A robot's wrist joints need a hollow motor shaft, 300 a year, that carries about 1 N m at 3,000 rpm and 110 N of thrust either way, with a Ø15 tube turning slowly inside it. With x = 0 at the rear face of the front bearing (25 × 37 × 7) and forward positive, it carries the reducer's wave generator (bore Ø23 with a flat, bonded on) from 10.9 to 20.9; a bonded magnet rotor, bore Ø28, from −28.1 to −8.1; a rear bearing of the same size from −41.1 to −34.1; and behind that bearing a loose spacer ring, back to −46.6, on which bears a spring-loaded stack of brake discs and encoder ring, Ø25 with a flat, kept by a 1.2 mm circlip at −58.1. A 21 × 4 mm bearing and a seal of the same size sit inside its rear end, from −62.1 to −54.1.

The neighbours set most diameters; what I choose is how each is held. The shaft is turned from quenched and tempered 42CrMo4, because thin walls meet ground seats here, and the journals are ground afterwards.

The rotor's Ø28 seat stands 1.5 mm above the Ø25 journals. Its ends are the shoulders for both bearings, and the rotor slides on over the rear journal up to a Ø32 collar. A snap ring in a groove ahead of the front bearing closes that seat, so this bearing takes thrust both ways.

The bore is 17 mm, 1 mm clear of the tube all round. At the rear it opens to 20.99 mm for 8 mm, a light press for bearing and seal.

Flats 1 mm deep drive the wave generator in front and the discs behind. The wave generator's shoulder stops it only rearward; forward, its bond holds the 110 N at under 0.2 N/mm². The rear flat leaves only 1 mm of wall over the tail bore. That is the thinnest place, but it lies behind the brake's discs and carries little more than the 85 N of their spring.

The part in build123d (millimetres):

```python
"""Rotor shaft 20. Its axis is Z, with forward as +Z; the brief's x = 0, the rear face of the front bearing, lies at z = 21.1."""

import math
from dataclasses import dataclass
from build123d import *

TURN_GAP = 1
BAND_T = 2
RIM_W = 9
BEARING_W = 7
REAR_T = 9
REAR_PILOT = 2
GEAR_PILOT = 3
FLAT = 1
BEARING_LIP = 2
BEARING_PROUD = 0.1
COLLAR = 2
TAIL_W = 4
TAIL_PRESS = 0.005
TUBE_PLAY = 0.02  # the cable tube is ground under its size: it slides through its tail bearing by hand, and floats there
STAR_Z = 3.2
STAR_T = 3.6
PIN_STROKE = 5
SOLENOID_GAP = 10
LINING_T = 1.7
CLIP_SEAT = 2
SPRING_Z = STAR_Z + STAR_T + LINING_T
MOTOR_RING_T, CODE_RING_T, READ_GAP = 6, 4, 1
TIER_2, BOARD_T, NOTCH_W, NOTCH_DEPTH = 10, 1.6, 16, 9


@dataclass(frozen=True)
class Joint:
    """One size of joint. Z runs along its axis to the output and X through the side port; the origin is where they cross."""

    size: int  # of the strain wave gear
    ratio: int
    r: float  # housing: radius, wall, and the distances to its three faces
    wall: float
    nose: float
    tail: float
    port: float
    cap: float
    socket_r: float  # socket in the port, and its radial screws (count, thread, length)
    socket_h: float
    port_screws: tuple
    gear_l: float  # reducer: length, flange, body, cup and output ring
    flange_d: float
    flange_t: float
    gear_d: float
    cup_d: float
    out_d: float
    gear_pcd: float
    gear_screws: tuple
    out_pcd: float
    out_screws: tuple
    web: float  # output flange
    out_rim: float
    case_d: float  # motor case, and the housing's ring that carries it
    case_t: float
    ring_t: float
    stator_d: float  # motor: outside, air gap, stack and end turns
    gap_d: float
    stack: float
    turns: float
    journal: float  # rotor shaft, its bearings and the cable tube
    bearing_d: float
    shaft_bore: float
    tail_d: float
    clip: tuple  # DIN 471 circlip: groove diameter, thickness
    snap: tuple  # snap ring SW ahead of the front bearing: groove diameter, thickness, section
    tube_d: float
    lock: tuple  # locking bush: outside, across the nut's flats
    board_d: float
    board_hole: float
    notch: tuple  # in the board toward the port, depth and width: the neighbour's plugs pass it with their leads on
    star_d: float
    spring_h: float  # the brake's spring as fitted
    core_d: float  # of the two supply cores that leave through its tube, and of its motor leads
    lead_d: float
    blend: float  # between barrel and port

    r_in = property(lambda j: j.r - j.wall)
    port_r = property(lambda j: j.r - BAND_T)
    rim_r = property(lambda j: j.r - RIM_W)
    seal_r = property(lambda j: math.floor(j.r_in + 1))
    out_z = property(lambda j: j.nose + TURN_GAP)
    gear_z = property(lambda j: j.out_z - j.gear_l)
    seat_z = property(lambda j: j.gear_z - j.case_t)
    pilot_r = property(lambda j: j.cup_d / 2 + 5)
    wall_z = property(lambda j: j.gear_z - GEAR_PILOT - BEARING_LIP - BEARING_W)
    bearing_z = property(lambda j: j.wall_z + BEARING_LIP + BEARING_PROUD)
    retainer_pcd = property(lambda j: j.bearing_d + 7)
    rotor_seat = property(lambda j: j.journal + 3)
    iron_z = property(lambda j: j.wall_z - 1 - j.turns)
    rim_z = property(lambda j: j.iron_z - j.stack - j.turns - 3)
    rear_z = property(lambda j: j.rim_z - REAR_T)
    rear_r = property(lambda j: max(j.case_d, j.board_d) / 2)
    rear_pcd = property(lambda j: (j.case_d + j.stator_d) / 2)
    lead_hole = property(lambda j: round(2.25 * j.lead_d + 2.2))
    lead_r = property(lambda j: j.stator_d / 2 - j.lead_hole / 2 - 1.5)
    post_pcd = property(lambda j: j.board_d - 10)
    motor_ring_z = property(lambda j: SPRING_Z + j.spring_h)
    tier_1 = property(lambda j: round(j.motor_ring_z + MOTOR_RING_T + READ_GAP))
    heat_post_l = property(lambda j: j.tier_1 + TIER_2)
    board_z = property(lambda j: j.rear_z - j.tier_1 - BOARD_T - TIER_2)
    ground_d = property(lambda j: j.tube_d - TUBE_PLAY)
    groove_d = property(lambda j: j.tube_d - 0.5)
    tube_z = property(lambda j: j.rear_z - j.tier_1 - BOARD_T - READ_GAP - CODE_RING_T)
    end_r = property(lambda j: j.journal / 2 - 1)
    code_d = property(lambda j: j.journal + 22)
    lining_d = property(lambda j: j.star_d - 2 * PIN_STROKE - 1)
    wave_l = property(lambda j: round(j.size * 0.5))
    solenoid_x = property(lambda j: -j.star_d / 2 - SOLENOID_GAP)


J20 = Joint(size=20, ratio=100, r=57, wall=4, nose=68, tail=66, port=73, cap=10, socket_r=50, socket_h=13, port_screws=(8, 4, 12),
            gear_l=38, flange_d=93, flange_t=7, gear_d=72, cup_d=51, out_d=51, gear_pcd=82, gear_screws=(8, 5, 20), out_pcd=36, out_screws=(8, 5, 16),
            web=7, out_rim=13, case_d=72, case_t=5, ring_t=11, stator_d=60, gap_d=38, stack=20, turns=5, journal=25, bearing_d=37, shaft_bore=17, tail_d=21,
            clip=(23.9, 1.2), snap=(24, 1.2, 1.5), tube_d=15, lock=(23, 24), board_d=92, board_hole=14, notch=(NOTCH_DEPTH, NOTCH_W), star_d=42, spring_h=2.5, core_d=2.5, lead_d=1.7, blend=4)
CUT = Mode.SUBTRACT


def outline(*corners, plane=Plane.XY):
    """A closed sketch through corners (x, y), (x, y, chamfer) or (x, y, 0, radius)."""
    with BuildSketch(plane) as shape:
        Polygon(*[c[:2] for c in corners], align=None)
        for c in corners:
            if len(c) > 2:
                corner = shape.vertices().sort_by_distance((*c[:2], 0))[0]
                fillet(corner, c[3]) if len(c) > 3 else chamfer(corner, c[2])
    return shape.sketch


def section(*corners):
    """Half the section of a round piece, as (radius, z)."""
    return outline(*corners, plane=Plane.XZ)


def block(x0, x1, y0, y1, z0, z1, mode=Mode.ADD):
    with Locations(((x0 + x1) / 2, (y0 + y1) / 2, (z0 + z1) / 2)):
        Box(abs(x1 - x0), abs(y1 - y0), abs(z1 - z0), mode=mode)


def shaft_steps(j):
    """Along the rotor shaft: rear end, end of the rear flat, rear and front bearing shoulders, wave generator's shoulder, front end."""
    return j.rear_z - j.tier_1 + READ_GAP, j.rear_z, j.rim_z + REAR_PILOT, j.bearing_z, j.gear_z + 1, j.gear_z + 1 + j.wave_l


def shaft_grooves(j):
    """For the brake's circlip and the front bearing's snap ring: from, to and root radius."""
    rear, front = j.rear_z - j.motor_ring_z - CLIP_SEAT, j.bearing_z + BEARING_W
    return (rear - j.clip[1] - 0.1, rear, j.clip[0] / 2), (front, front + j.snap[1] + 0.1, j.snap[0] / 2)


def rotor_shaft_section(j, stock=0):
    a, _, c, d, e, f = shaft_steps(j)
    tail, bore, journal, seat = j.tail_d / 2 - TAIL_PRESS, j.shaft_bore / 2, j.journal / 2 + stock, j.rotor_seat / 2
    collar = [(seat + stock, j.iron_z), (seat + COLLAR, j.iron_z), (seat + COLLAR, j.wall_z - 1, 0.5), (seat, j.wall_z - 1)]
    return section((bore, a + 2 * TAIL_W), (tail, a + 2 * TAIL_W), (tail, a, 0.3), (journal, a, 0.5 + stock), (journal, c), (seat + stock, c, 0.3 + stock), *collar, (seat, d),
                   (journal, d), (journal, e, 0.3 + stock), (j.end_r + stock, e), (j.end_r + stock, f, 0.5 + stock), (bore, f, 0.3))


j = J20

a, b, *_, e, f = shaft_steps(j)
with BuildPart() as shaft:
    revolve(rotor_shaft_section(j), Axis.Z)
    for start, end, root in shaft_grooves(j):
        revolve(section((root, start), (j.journal, start), (j.journal, end), (root, end)), Axis.Z, mode=CUT)
    block(j.end_r - FLAT, j.journal, -j.journal, j.journal, e, f, CUT)  # the flat that drives the wave generator
    block(j.journal / 2 - FLAT, j.journal, -j.journal, j.journal, a, b, CUT)  # the flat that drives the brake's linings and the code ring

result = shaft.part
```
